- The last gear of a toy's wheel drive. It sits on the wheel's axle and turns with it.
- Axle: 2 mm steel, knurled where the gear sits.
- Torque: 45 mN m at stall. Speed: 183 rpm.
- Driving pinion: PA6, ten teeth, module 0.5, 20°, profile shift +0.3, at 8.5 mm centre distance. Reduction 2.4.
- Datum along the axle: the gearbox wall at 0. The pinion's teeth run from 0.4 to 2.6 mm.
- At 2.6 mm begins a larger wheel, 7.1 mm in radius, on the pinion's shaft. It sweeps over this gear's face to within 1.4 mm of the axle's centre.
- End play: 0.2 mm each way for the axle, and as much for the pinion with its larger wheel. This gear's flat face stops the axle on the wall; the hub of the toy's wheel stops it on the wall's other side.
- Nothing else may rub on the wall, and nothing on that larger wheel.
- Greased and closed in. Volume: 200,000 a year.

The reduction and the centre distance give 24 teeth of module 0.5. A shift of -0.3 matches the pinion. The tooth load at stall is 45 / 6 = 7.5 N, which acetal carries on the 1.6 mm of face that meets the pinion.

The gear is 1.8 mm thick and stands 0.2 mm off the wall. That leaves 0.6 mm under the large wheel. The end play of both, 0.2 + 0.2 mm, can take 0.4 mm of it, which keeps 0.2 mm clear. A gear 2 mm thick would leave only 0.4 mm, which the end play can close to nothing, and the two faces could rub. The teeth meet over 1.6 mm in the middle position, but over only 1.2 mm when the end play draws them apart. At stall the 7.5 N then act some 0.8 mm above a tooth root 0.7 mm thick: 6 × 7.5 × 0.8 / (1.2 × 0.7²) = 61 MPa, only just under acetal's yield of about 65 MPa. A gate stub on this face could reach across such a gap, so the gates go into a ring sunk 0.6 mm deep, between radii of 2.2 and 4.2 mm. Three gates in the ring fill the teeth evenly and keep the gear round. 1.2 mm of web remains under it.

The bore is 1.95 mm, pressed on the knurl. 45 mN m at 1 mm radius is 45 N, spread over 11.3 mm² of bore, or 4.0 MPa in shear, which acetal carries. No key or flat is needed.

The part in CadQuery (millimetres):

```python
"""Axle gear. Its gates lie in a sunk ring of the face that looks away from the gearbox wall, so that their stubs touch nothing.
z = 0 is the gear's face toward that wall, 0.2 mm off it; z points away from the wall."""

import math
import cadquery as cq


def polar(radius, angle):
    return radius * math.cos(math.radians(angle)), radius * math.sin(math.radians(angle))


PRESS_BORE = 1.95
MODULE, PRESSURE_ANGLE, SHIFT, BACKLASH = 0.5, 20, 0.3, 0.1
AXLE_TEETH = 24
AXLE_GEAR_FACE = 1.8  # keeps 0.2 clear of the large wheel with all end play taken up
GATE_R, GATE_RECESS_W, GATE_RECESS = 3.2, 2, 0.6  # the ring in which the axle gear's gates are sunk


def gear_outline(teeth, shift):
    """Involute teeth, the first on +x."""
    pitch = MODULE * teeth / 2
    base, tip, root = pitch * math.cos(math.radians(PRESSURE_ANGLE)), pitch + MODULE * (1 + shift - 0.1 * (shift > 0)), pitch - MODULE * (1.25 - shift)
    involute = lambda r: math.tan(a := math.acos(min(base / r, 1))) - a
    thickness = MODULE * (math.pi / 2 + 2 * shift * math.tan(math.radians(PRESSURE_ANGLE))) - BACKLASH / 2
    angle = lambda r, k, way: 360 * k / teeth + way * math.degrees(thickness / 2 / pitch + involute(pitch) - involute(r))
    start = max(base, root + 0.1)
    outline = cq.Workplane("XY").moveTo(*polar(root, angle(start, 0, -1)))
    for k in range(teeth):
        rise, fall = ([polar(r, angle(r, k, way)) for r in (start, (start + tip) / 2, tip)] for way in (-1, 1))
        if k > 0:
            outline = outline.lineTo(*polar(root, angle(start, k, -1)))
        outline = (
            outline.lineTo(*rise[0])
            .threePointArc(rise[1], rise[2])
            .lineTo(*fall[2])
            .threePointArc(fall[1], fall[0])
            .lineTo(*polar(root, angle(start, k, 1)))
        )
    return outline.close()


def plain_gear(teeth, shift, face):
    return gear_outline(teeth, shift).moveTo(0, 0).circle(PRESS_BORE / 2).extrude(face)


inner, outer, floor = GATE_R - GATE_RECESS_W / 2, GATE_R + GATE_RECESS_W / 2, AXLE_GEAR_FACE - GATE_RECESS
gate_ring = (
    cq.Workplane("XZ")
    .polyline([(inner - 0.2, AXLE_GEAR_FACE), (inner, floor), (outer, floor), (outer + 0.2, AXLE_GEAR_FACE)])
    .close()
    .revolve(360, (0, 0, 0), (0, 1, 0))
)

result = plain_gear(AXLE_TEETH, -SHIFT, AXLE_GEAR_FACE).cut(gate_ring)
```
